If the pump overshoots, a relief valve on a fire robot's riser dumps water. This part joins the valve to the riser. Distances are from the riser's axis.

- Riser: a stainless hub of 58 diameter, with a flat-bottomed socket of 27.2 in its side. The socket's floor is at 24, with a 19 hole through it into the riser.
- Valve: female G3/4, threaded 15 deep, with a 34 mm hexagon. Its face must come to 50. Its outlet must point straight down: the pipe in it, 26.4 across, leaves through a 32 hole in the robot's floor.
- The valve and the pipe below it weigh 0.75 kg.
- Flow up to 3.5 l/s at 12 bar, of water or foam solution.
- The joint to the riser is permanent; the valve must unscrew for replacement.
- Ten a year.

One end is permanent and the other screws, so the part is a weld stub with a pipe thread. I turn it from 304, which welds to the stainless riser and stands foam solution, and passivate it after welding.

The stub is 27 across, with 0.2 of play in its socket. A collar of 32 diameter, from 44 to 50, gives the valve's face a stop at 50. Beyond the collar is a relief groove of 23.5, then G3/4 thread to 63, short of the valve's 15 depth.

The stop also fixes which way the outlet points, so I tack the stub with the valve screwed tight and its outlet down, then take the valve off for the weld. A new valve's thread may start elsewhere: turn it back from the stop, by less than a turn, until its outlet points down. Its face then stands up to 1.8 beyond 50, within the 2.8 that the pipe has on each side in the floor. The thread is parallel and doesn't seal by itself, so it gets anaerobic pipe sealant each time.

The bore is 19. At 3.5 l/s the water runs at 12 m/s, which costs under 1 bar. The thinnest wall is 2.25, in the groove. At 12 bar the thrust on the thread is about 660 N over 150 mm² there, or 4.4 MPa.

The part in build123d (millimetres):

```python
"""Relief nipple."""

from build123d import *

G_THREE_QUARTER = (26.4, 1.814)
BRANCH_SEAT = 24
RELIEF_FACE = 50
RELIEF_NIPPLE_D = 27
RELIEF_BORE = 19
RELIEF_THREAD = 13


def half_section(*points, edge=0.5):
    """The section of a turned piece from (diameter, z) points, its outer corners chamfered. A third number is that corner's own chamfer."""
    flat = [Vector(p[0] / 2, p[1]) for p in points]
    hand = sum(a.cross(b).Z for a, b in zip(flat, flat[1:] + flat[:1]))
    outline = []
    for k, p in enumerate(flat):
        back, ahead = flat[k - 1] - p, flat[(k + 1) % len(flat)] - p
        size = points[k][2] if len(points[k]) > 2 else min(edge, back.length / 3, ahead.length / 3)
        square = abs(back.normalized().dot(ahead.normalized())) < 0.1
        if size and square and p.X > 0 and ahead.cross(back).Z * hand > 0:
            outline += [p + back.normalized() * size, p + ahead.normalized() * size]
        else:
            outline.append(p)
    return Plane.XZ * Face(Wire.make_polygon(outline))


d, face = G_THREE_QUARTER[0], RELIEF_FACE
with BuildPart() as nipple:
    revolve(half_section((RELIEF_BORE, BRANCH_SEAT), (RELIEF_NIPPLE_D, BRANCH_SEAT), (RELIEF_NIPPLE_D, face - 6), (32, face - 6), (32, face), (23.5, face), (23.5, face + 3.5, 0), (d, face + 3.5, 1),
                         (d, face + RELIEF_THREAD, 1), (RELIEF_BORE, face + RELIEF_THREAD)), Axis.Z)

result = nipple.part
```
